Two cross members tie the aluminium side rails of a robotic mower's frame, 332 mm apart face to face and 30 mm high, so 800 are needed a year. Measured from the member's middle, one of the two carries on top a pair of 20 mm columns at ±97 mm, with M8 threads in their feet, and cable clips held by 3.5 mm tapping screws at -136, -41, +7 and +136 mm on top and ±75 mm below; the other carries two upright plates between +46 and +74 mm, through which a lift actuator pulls or pushes with 500 N along the mower, 97 mm above the member's axis. Both work in the damp under a cover.

The actuator decides the section, because it twists the member as well as bending it. Its 500 N at 97 mm makes 48 N m, of which 33 goes to the nearer end. A closed square tube takes that easily: in 30 x 30 x 2 mm the shear is 33,000 / (2 x 28² x 2) = 10.5 MPa, and bending adds 18 MPa. An open channel would twist far more.

Aluminium 6063 tube is sold in this size, welds to the rails and matches their height. It is sawn square to 332 mm and drilled.

At each column the top wall has a 9 mm hole and the bottom wall a 15 mm one. The M8 screw goes in from below, head and all, and bears on the inside of the top wall, so it never squeezes the tube. Six 2.8 mm holes take the clip screws. Both members get all the holes, so there is one piece to make and stock.

CAD program (build123d, mm):

```python
"""Cross tube. It runs along +x from one end, so the member's middle is at x = 166; z = 0 is its axis, and +z is up."""

import math
from build123d import *

KNOB_AT = (-428, 97)    # columns: place along the mower, and distance to each side of the member's middle
CLIP_SCREW = 10         # from a cable to the screw of its clip
CRADLE_T = 5
CRADLE_HALF = 201
TUBE, TUBE_WALL = 30, 2                 # square aluminium tube of the frame
RAIL_Y = CRADLE_HALF - CRADLE_T - TUBE / 2
CROSS_LENGTH = 2 * RAIL_Y - TUBE
BOLT_HOLE, KEY_HOLE = 9, 15             # an M8 screw bears on one wall, and comes in through the other
COIL_Y = 85
CABLE_CLIPS = {"middle blade": (17, 1, 6.5), "radio": (-51, 1, 4.5), "left drop": (-146, 1, 4.5), "right drop": (146, 1, 4.5), "left coil": (-COIL_Y, -1, 4.5), "right coil": (COIL_Y, -1, 4.5)}
CROSS_HOLES = [(CROSS_LENGTH / 2 + s * KNOB_AT[1], (0, 0, way), d) for s in (-1, 1) for way, d in ((1, BOLT_HOLE), (-1, KEY_HOLE))] + \
    [(CROSS_LENGTH / 2 + y - math.copysign(CLIP_SCREW, y), (0, 0, way), 2.8) for y, way, _ in CABLE_CLIPS.values()]
length = CROSS_LENGTH
holes = CROSS_HOLES
wide = TUBE

with BuildPart() as tube:
    with BuildSketch(Plane.YZ):
        Rectangle(wide, TUBE)
        Rectangle(wide - 2 * TUBE_WALL, TUBE - 2 * TUBE_WALL, mode=Mode.SUBTRACT)
    extrude(amount=length)
    for x, way, d in holes:
        with Locations(Plane(Vector(x, 0, 0) + Vector(way) * TUBE / 2, z_dir=way)):
            Cylinder(d / 2, 3 * TUBE_WALL, mode=Mode.SUBTRACT)

result = tube.part
```
